- Cover for three AA cells under a toy robot. It opens only with a tool, and its screw must stay with it.
- Datum: the chassis underside, 9 mm above the floor; x left, y rear, z up into the toy.
- Opening: 57 × 45 mm, centred at (0, 31). Guides for the battery contacts stand in both its ends and leave 52.2 mm clear along x. Chassis plate: 2 mm thick.
- Four slots in the plate, 5.1 mm along x and 5.4 mm wide. They start at x = -35.85 and 32.85, at y = 15 and 43.5.
- M3 threaded insert at (35, 29), its mouth at z = 4.6. There is room beside it for a backed-out screw to move 2.8 mm along x.
- Kerbs leave 48 mm for the door along y.
- Cells: 14.3 mm across, at y = 16, 31, 46, lowest point at z = 0.45.
- Pull: 67 N for 10 s. Keep 4 mm clear of the floor.
- Quantity: 100,000 a year.

One screw alone would let the far edge lift under the pull, so four hooks carry it and the screw only locks them. The door goes in 2.8 mm to one side and slides home, and each hook then laps about 2.3 mm over the plate. Shared evenly, 67 N puts 17 N on a hook; in its 5 × 2 mm leg that makes about 13 MPa, well inside ABS.

The screw passes a 3.2 mm hole, and a clip on its neck keeps it with the door.

The plate is 2 mm thick and 47.6 mm wide. It is 77.5 mm long, counting an ear round the screw. Four 1.1 mm ribs stiffen it. They stand in the gaps between and beside the round cells, where they take no extra height.

It is injection moulded. Windows under the hooks let the mould's core form their undersides without slides.

CAD program (build123d, mm):

```python
"""Battery door. Its hook at each corner slides over the chassis floor, and the screw locks it there.

Here z starts at the ground under the toy, so the brief's datum, the chassis underside, is at z = 9.
"""

import math
from build123d import *

CUT = Mode.SUBTRACT
SIDES = (1, -1)
WALL = 2
DRAFT, CORE_DRAFT = 0.75, 0.55
FLOOR_Z = 9
FLOOR_TOP = 11
CELL_PITCH = 15
BAY_Y = 31
BAY_HALF = 28.3
BAY_WIDE = 22.6
CONTACT_SLOT = 1
CONTACT_LIP = 1.2
DOOR_T, DOOR_SLIDE, DOOR_HOOK_W = 2, 2.8, 5
DOOR_HOOKS = [(x, y) for x in (-35.7, 33) for y in (15, 43.5)]
DOOR_SCREW = (35, 29)
DOOR_THREAD = 3
CLIP_D = 6


def tan(degrees):
    return math.tan(math.radians(degrees))


def grown(corners, by):
    """An anticlockwise outline (x, y, corner radius) with every side moved outward."""
    out = []
    for a, b, c in zip([corners[-1], *corners], corners, [*corners[1:], corners[0]]):
        u, v = (Vector(q[1] - p[1], p[0] - q[0]).normalized() for p, q in ((a, b), (b, c)))
        move = (u + v) * (by / (1 + u.dot(v)))
        radius = [max(r + math.copysign(1, u.cross(v).Z) * by, 0.3) for r in b[2:]]
        out.append((b[0] + move.X, b[1] + move.Y, *radius))
    return out


def outline(corners, z=0, tilt=0):
    """A closed wire through corners (x, y, corner radius) at height z, on a plane that rises along y by tilt."""
    def spot(p):
        return Vector(p.X, p.Y, z + p.Y * tan(tilt))
    arcs = []
    for a, b, c in zip([corners[-1], *corners], corners, [*corners[1:], corners[0]]):
        at, u, v = Vector(b[:2]), (Vector(a[:2]) - Vector(b[:2])).normalized(), (Vector(c[:2]) - Vector(b[:2])).normalized()
        half, r = math.radians(u.get_angle(v)) / 2, sum(b[2:])
        arcs.append([spot(at + u * (r / math.tan(half))), spot(at + (u + v).normalized() * (r / math.sin(half) - r)), spot(at + v * (r / math.tan(half)))] if r else [spot(at)])
    edges = []
    for arc, after in zip(arcs, [*arcs[1:], arcs[0]]):
        if len(arc) > 1 and tilt:
            flat = Edge.make_three_point_arc(*(Vector(p.X, p.Y) for p in arc))
            edges.append(Edge.make_spline([spot(flat @ (k / 6)) for k in range(7)], parameters=list(range(7))))
        elif len(arc) > 1:
            edges.append(Edge.make_three_point_arc(*arc))
        edges.append(Edge.make_line(arc[-1], after[0]))
    return Wire(edges)


def prism(corners, z0, z1, draft=DRAFT):
    """The outline at z0, drawn to z1; it grows on the way by the draft, or shrinks if that is negative."""
    if not draft:
        return Solid.extrude(Face(outline(corners, z0)), (0, 0, z1 - z0))
    return Solid.make_loft([outline(corners, z0), outline(grown(corners, abs(z1 - z0) * tan(draft)), z1)], ruled=True)


def block(x0, x1, y0, y1, z0, z1, draft=DRAFT):
    """A rib or pocket of those sizes at z0, which grows toward z1."""
    (x0, x1), (y0, y1), g, way = sorted((x0, x1)), sorted((y0, y1)), abs(z1 - z0) * tan(draft), math.copysign(1, z1 - z0)
    plane = Plane((x0, y1 if way > 0 else y0, z0), x_dir=(1, 0, 0), z_dir=(0, -way, 0))
    return Solid.make_wedge(x1 - x0, abs(z1 - z0), y1 - y0, -g, -g, x1 - x0 + g, y1 - y0 + g, plane)


def post(d, z0, z1, at=(0, 0), draft=DRAFT):
    """A boss or hole, d across at z0, which grows toward z1."""
    plane = Plane((*at, z0), x_dir=(0.6, 0.8, 0), z_dir=(0, 0, z1 - z0))
    high = abs(z1 - z0)
    return Solid.make_cone(d / 2, d / 2 + high * tan(draft), high, plane) if draft else Solid.make_cylinder(d / 2, high, plane)


def pin(d, z0, z1, at=(0, 0)):
    return post(d, z0, z1, at, 0)


BRIDGES = [(1, BAY_Y - CELL_PITCH / 2), (-1, BAY_Y + CELL_PITCH / 2)]
DOOR_FRONT, DOOR_BACK = (BAY_Y + s * (BAY_WIDE + 1.2) for s in (-1, 1))
DOOR_RIBS = [(y, 4.5) for _, y in BRIDGES] + [(BAY_Y + s * (BAY_WIDE - 0.8), 3.6) for s in SIDES]  # place and height, in the gussets of the cells


def door_windows():
    """The mould's core reaches the hooks' undersides through these."""
    return [block(x - DOOR_SLIDE, x, y - DOOR_HOOK_W / 2 - 0.2, y + DOOR_HOOK_W / 2 + 0.2, FLOOR_TOP + 0.1, 0, CORE_DRAFT) for x, y in DOOR_HOOKS]


def spot(place, x=0, y=0, z=0):
    return [round(v, 2) for v in (place * Pos(x, y, z)).position]


left, right, shoulder = DOOR_HOOKS[0][0], DOOR_HOOKS[-1][0] + WALL + DOOR_SLIDE + 0.7, DOOR_HOOKS[-1][1] + DOOR_HOOK_W / 2 + 0.7
ear, y, end = DOOR_SCREW[0] + DOOR_SLIDE + CLIP_D / 2 + 1, DOOR_SCREW[1], BAY_HALF - CONTACT_SLOT - CONTACT_LIP - 0.4
with BuildPart() as door:
    add(prism([(left, DOOR_FRONT, 3), (right, DOOR_FRONT, 3), (right, y - 8), (ear, y - 5, 2), (ear, y + 5, 2), (right, y + 8), (right, shoulder, 1), (BAY_HALF + 1, DOOR_BACK, 1), (-BAY_HALF - 1, DOOR_BACK, 1), (left, shoulder + 1.5, 1)], FLOOR_Z, FLOOR_Z - DOOR_T, -1))
    add([block(-end, end - DOOR_SLIDE, at - 0.55, at + 0.55, FLOOR_Z + high, FLOOR_Z) for at, high in DOOR_RIBS])
    add([block(x - DOOR_SLIDE + 0.3, x + WALL, at - DOOR_HOOK_W / 2, at + DOOR_HOOK_W / 2, FLOOR_TOP + 0.1 + WALL, FLOOR_Z, CORE_DRAFT) for x, at in DOOR_HOOKS])
    add([pin(DOOR_THREAD + 0.2, 0, FLOOR_Z, DOOR_SCREW), *door_windows()], mode=CUT)

result = door.part
```
